A crawler's chain is kept tight by a screw that pushes its idler forward through a stack of disc springs. When grit jams in the chain, the idler has to give way by 4 mm and then stop hard. This part guides the springs on the screw, takes their force and makes the stop.

All lengths are from the fixed block's face, along the screw:
- a loose seat ring from 0 to 5, bore 20.5
- twelve disc springs from 5 to 38.8 as preset, 20.4 inside and 40 outside; the last one bears with its rim
- an M12 screw through everything, with two thin nuts of 18 across flats, jammed together, behind this part

The springs press with up to 6.1 kN at the stop. The total can reach 8.5 kN. Grease surrounds it, with sludge outside. 24 are needed a year.

Spring edges rub on this part each time the idler moves, and a soft surface would be notched. So it is stainless 420, turned from bar and hardened.

The body is 20 across, 0.4 less than the springs' bore, and bored 12.5 for the screw. It is 34.8 long in front of the flange. The flange stands at 38.8, so the nose is 4 mm from the block, and that gap is the idler's travel. The nose passes through the seat ring and meets the block itself. Its section is 191 mm², so even the full 8.5 kN gives only 44 MPa.

The flange is 42 across to cover the last spring's rim, and 6 thick. It rests on the nut behind it, and the rim's 6.1 kN acts 11 mm outside the nut's 18. Without any help from the body, that gives 67,100 / (56.5 x 6² / 6) = about 200 MPa at the nut's edge, which is about the yield of soft stainless but easy for the hardened grade.

The bevel that is left in the corner between body and flange is 0.2 mm, and may not be bigger. At the stop each spring has lost 8 / 12 = 0.67 of its 0.9 mm cone, so the last one's inner edge comes within 0.23 mm of the flange. Where that spring lies against the body, it clears the bevel by 0.03 mm. It would meet a bevel of 0.5 mm 0.27 mm too soon.

CAD program (FreeCAD, mm):

```python
"""Recoil sleeve. Guides the disc springs, whose last rim bears on its flange at z = 0. Its nose meets the thrust block as the idler's stop."""

import FreeCAD as App
import Part
from FreeCAD import Vector

THRUST_X = 424
THRUST_T = 20
RECOIL_DISC, RECOIL_CONE, RECOIL_DISCS = (20.4, 40, 2.25), 0.9, 12  # DIN 2093 A 40, stacked alternately
RECOIL_SET, RECOIL_TRAVEL = 4, 4  # the idler gives way at 3.2 kN and stops at 6.1 kN
RECOIL_SEAT_D, RECOIL_SEAT_T, RECOIL_FLANGE_T, RECOIL_BORE = 42, 5, 6, 12.5
PLAY = 0.4  # of the sleeve in the springs' bore


def half_section(*corners):
    """Half the section of a turned piece about z, through (r, z) or (r, z, chamfer)."""
    points = []
    for before, corner, after in zip(corners[-1:] + corners[:-1], corners, corners[1:] + corners[:1]):
        here = Vector(corner[0], 0, corner[1])
        if len(corner) > 2:
            for n in (before, after):
                direction = Vector(n[0], 0, n[1]) - here
                direction.normalize()
                points.append(here + direction * corner[2])
        else:
            points.append(here)
    return Part.Face(Part.makePolygon(points + points[:1]))


STACK_X = THRUST_X + THRUST_T / 2 + RECOIL_SEAT_T
DISC_FITTED = RECOIL_DISC[2] + RECOIL_CONE - RECOIL_SET / RECOIL_DISCS
COLLAR_X = STACK_X + RECOIL_DISCS * DISC_FITTED
RECOIL_SLEEVE_L = COLLAR_X - THRUST_X - THRUST_T / 2 - RECOIL_TRAVEL

bore, guide, flange = RECOIL_BORE / 2, (RECOIL_DISC[0] - PLAY) / 2, RECOIL_SEAT_D / 2
section = half_section(
    (bore, -RECOIL_SLEEVE_L),
    (guide, -RECOIL_SLEEVE_L, 0.3),
    (guide, 0, 0.2),  # the corner's bevel of 0.2 clears the last spring at the stop
    (flange, 0),
    (flange, RECOIL_FLANGE_T, 0.5),
    (bore, RECOIL_FLANGE_T),
)
sleeve = section.revolve(Vector(0, 0, 0), Vector(0, 0, 1), 360)

result = sleeve
Part.show(result)
```
